Four long screws hold a small motor together: front bell, a 54 ± 0.25 mm stack of steel sheets, and rear bell.

The head seats 8 mm in front of the stack, in a pocket 6.6 mm wide and 3 mm deep that must not let it stand proud. Bell and sheets have 3.4 mm holes. Behind the stack is an M3 × 0.5 thread in aluminium, 11 mm long and open at both ends; at two of the four places another screw occupies its last 4.8 mm.

Each screw should clamp with about 1.5 kN and keep doing so as the sheets settle. It is driven from the front on an automatic station. Dry indoor air. Plan for 120,000 a year.

The grip is 8 + 54 = 62 mm. A 67 mm screw enters the aluminium by 5 mm, over one and a half diameters, and leaves 1.2 mm to the screw from the other side.

That length is not a stock item, and at 120,000 a year heading wastes no metal. I head it from 23MnB4 wire, roll the thread, harden and temper it to class 8.8 and zinc plate it. At 1.5 kN the thread's 5.03 mm² sees 298 MPa, under half of the 640 MPa yield.

The 2.7 mm shank is the wire size from which an M3 thread rolls up. It stretches about 0.07 mm under load, which keeps the clamp as the sheets settle. Only the last 10 mm are threaded, with a short tapered point to find the hole.

The pan head, 5.6 × 2.4 mm, lies 0.6 mm below the pocket's rim and has a cross recess 1.5 mm deep.

The part in OpenSCAD (millimetres):

```openscad
// Tie screw.

$fn = 96;

SCREW_D = 3;
// M3 pan head, ISO 7045
HEAD_D = 5.6;
HEAD_H = 2.4;
POINT_D = 2.3;
POINT_L = 0.35;
// for a cross driver of size 1; its wings are straight
RECESS_D = 3.1;
RECESS_W = 0.6;
RECESS_H = 1.5;
TIE_L = 67;
TIE_THREAD_L = 10;
TIE_WIRE_D = 2.7;

ARC_STEPS = 24;
eps = 0.01;

r = SCREW_D / 2;
wire = TIE_WIRE_D / 2;
run_out = TIE_THREAD_L - TIE_L;

function polar(r, angle) = [r * cos(angle), r * sin(angle)];

function turned(point, angle) = polar(norm(point), atan2(point[1], point[0]) + angle);

// Points between start and end of the counterclockwise arc that leaves start along tangent.
function tangent_arc(start, end, tangent) =
    let (
        normal = [-tangent[1], tangent[0]] / norm(tangent),
        chord = end - start,
        radius = (chord * chord) / (2 * (chord * normal)),
        centre = start + radius * normal,
        a = atan2(start[1] - centre[1], start[0] - centre[0]),
        b = atan2(end[1] - centre[1], end[0] - centre[0])
    )
    [for (i = [1 : ARC_STEPS - 1]) centre + polar(radius, a + (b - a) * i / ARC_STEPS)];

// Half of a pan-head screw; shank is its outline from the tip up to the head, as [radius, z] corners.
module screw_section(shank, head_d, head_h) {
    shoulder = [head_d / 2, head_h * 0.45];
    top = [head_d * 0.28, head_h];
    polygon(concat(
        [top, [0, head_h], [0, shank[0][1]]],
        shank,
        [[head_d / 2, 0], shoulder],
        tangent_arc(shoulder, top, [-0.2, 1])
    ));
}

// The outline of the tie screw's recess.
module cross_recess() {
    arm = RECESS_D / 2;
    half = RECESS_W / 2;
    polygon([
        for (k = [0 : 3])
            for (corner = [[arm, -half], [arm, half], [2 * half, half], [half, 2 * half]])
                turned(corner, 90 * k)
    ]);
}

difference() {
    rotate_extrude()
        screw_section([
            [POINT_D / 2, -TIE_L],
            [r, POINT_L - TIE_L],
            [r, run_out],
            [wire, run_out],
            [wire, -0.2],
            [wire + 0.2, 0]
        ], HEAD_D, HEAD_H);
    translate([0, 0, HEAD_H - RECESS_H])
        linear_extrude(height = RECESS_H + eps)
            cross_recess();
}
```
